Design the housing that holds a thin crossed roller bearing against a robot's frame, at the hips and shoulders. 20 a year. Heights are from the frame's outer face, on the bearing's axis.

- The bearing is 30 x 41 x 5 mm and its inner ring is 35 mm across. The outer ring rests on the frame round a 38 mm opening. From this a 26 mm wide slot for the servo's gear cover runs toward -Y, out past 40 mm from the axis.
- The frame has four M2.5 threads at (±22.1, ±12.75) mm.
- A hub is fixed in the inner ring and turns with it. Its 34 mm collar, outside the bearing, carries a limb, whose flat face sweeps past at 8.5 mm. At the shoulders the edges of two plates stand out from that face and sweep past at 7 mm, 24 mm or more from the axis.
- Loads at a hip: 74 N toward the frame with 4 N m of tilt; 16 N away from it when the robot is lifted.
- The outer ring may have no play in any direction.

Zero play means that the outer ring must be clamped, not just enclosed. I make the seat 4.85 mm deep, within 0.02 mm, for a 5 mm ring. The ring stands 0.15 mm proud, so the four screws press it on the frame before the flange can touch. About a fifth of the ring bridges the frame's slot, with screws on both sides of it.

A 1 mm lip with a 38 mm bore holds the ring from outside. It overlaps the outer ring by 1.5 mm and clears the 35 mm inner ring by the same. The seat is 40.99 mm across for a light press.

The flange is 56 mm across and 2.85 mm thick. The body steps down to 45 mm, so that the screw heads fit beside it, and ends at 6 mm, 2.5 mm short of the limb's flat face. The plate edges at the shoulders pass 1.5 mm outside the body, and 1.5 mm over the screw heads, which end at 5.5 mm. I turn flange face, seat and lip from 6061 bar in one chucking, which keeps them true to each other, and drill the 2.7 mm holes in a jig.

The model, in CadQuery:

```python
"""Bearing retainer. Clamps a support bearing's outer ring against the frame"""

from math import cos, radians, sin
import cadquery as cq

CLEAR = {2: 2.2, 2.5: 2.7, 3: 3.4, 4: 4.5}
LEAD_IN = 0.3
PRESS = 0.01
SUPPORT_BEARING = (30, 41, 5, 35)     # crossed roller ring, which bears the tilting moment
RETAINER_D, RETAINER_BODY, RETAINER_FLANGE, RETAINER_LIP = 56, 45, 3, 1
RETAINER_CIRCLE, RETAINER_ANGLE = 51, 30
RETAINER_NIP = 0.15
BEARING_WINDOW = 38           # clears the inner ring, bears on the outer


def turned(point, angle):
    """A point of a sketch, turned about the origin."""
    a = radians(angle)
    return point[0] * cos(a) - point[1] * sin(a), point[0] * sin(a) + point[1] * cos(a)


def retainer_bolts():
    return [turned((RETAINER_CIRCLE / 2, 0), a) for a in (RETAINER_ANGLE, -RETAINER_ANGLE, 180 + RETAINER_ANGLE, 180 - RETAINER_ANGLE)]


def retainer_bore():
    """The retainer's inside, as radius and height from the frame."""
    _, outside, wide, _ = SUPPORT_BEARING
    seat = (outside - PRESS) / 2
    return [(BEARING_WINDOW / 2, wide + RETAINER_LIP), (BEARING_WINDOW / 2, wide), (seat, wide),
            (seat, RETAINER_NIP + LEAD_IN), (seat + LEAD_IN, RETAINER_NIP)]


bore = retainer_bore()
result = (
    cq.Workplane("XZ")
    .polyline([(RETAINER_D / 2, RETAINER_NIP), (RETAINER_D / 2, RETAINER_FLANGE), (RETAINER_BODY / 2, RETAINER_FLANGE),
               (RETAINER_BODY / 2, bore[0][1]), *bore])
    .close()
    .revolve(360, (0, 0), (0, 1))
    .copyWorkplane(cq.Workplane("XY", origin=(0, 0, RETAINER_FLANGE)))
    .pushPoints(retainer_bolts())
    .hole(CLEAR[2.5])
)
```
